The lid of a pool cleaner hangs on two steel pins, each 4 mm across and 20 long, that lie in slots open at the bottom, and each pin has to be kept from dropping out. From the pin's centre, with x forward and z up, the slotted cheeks and two screw bosses end level at z = -2, the bosses standing at x = -12, 7 mm to each side and cored for 2.9 mm screws; an arm 8 mm wide hangs from the pin's middle, reaches 5.2 mm back at z = -6, and swings forward and up as the lid opens. A push against the open lid presses each pin down with up to 35 N, in wet, chlorinated surroundings, and 60,000 are needed a year.

A flat plate under the pin does the job, if it leaves the arm free. So it is a fork: its back is screwed to the two bosses, and a prong passes under the pin on each side of the arm. The gap is 9.2 mm wide for the 8 mm arm. It ends 5.5 mm behind the pin, about 0.3 mm clear of the arm, and is open in front, where the arm swings out.

At 4 mm thickness the screw line is the weakest place. It sees 35 × 12 = 420 N mm on the 17.6 mm of width that the two holes leave, or 9 MPa. Acetal carries that easily and doesn't rust. Chlorine does attack its surface slowly, so it should be a copolymer grade that its maker rates for chlorinated water.

The plate has 1° of draft and no undercut, so the mould is simple. One shape fits both hinges.

The model, in build123d:

```python
"""Hinge keeper, drawn upside down: x = 0 is at the pin, z = 0 is the face that lies under it, 2 below its centre, and z points down."""

import math
from build123d import *

hinge = (-62, 218)
keeper_x = -74
keeper_thick = 4


def outline(*corners):
    """A face from corners (x, y) or (x, y, radius)."""
    points, stretches = [Vector(*c[:2]) for c in corners], []
    for k, (corner, p) in enumerate(zip(corners, points)):
        a, b = (points[k - 1] - p).normalized(), (points[(k + 1) % len(points)] - p).normalized()
        r, half = corner[2] if len(corner) > 2 else 0, math.radians(a.get_angle(b)) / 2
        back = r / math.tan(half)
        stretches.append((p + a * back, p + (a + b).normalized() * (r / math.sin(half) - r), p + b * back) if r else (p,))
    edges = [Edge.make_three_point_arc(*s) for s in stretches if len(s) > 1]
    edges += [Edge.make_line(s[-1], t[0]) for s, t in zip(stretches, stretches[1:] + stretches[:1]) if (s[-1] - t[0]).length > 1e-6]
    return facing_up(Face(Wire(edges)))


def facing_up(face):
    return face if face.normal_at().Z > 0 else -face


x = keeper_x - hinge[0]
with BuildPart() as keeper:
    with BuildSketch():
        add(outline((x - 4, -12, 3), (6, -12, 1), (6, -4.6, 1), (-5.5, -4.6, 1), (-5.5, 4.6, 1), (6, 4.6, 1), (6, 12, 1), (x - 4, 12, 3)))
        with Locations((x, -7), (x, 7)):
            Circle(1.6, mode=Mode.SUBTRACT)
    extrude(amount=keeper_thick, taper=1)

result = keeper.part
```
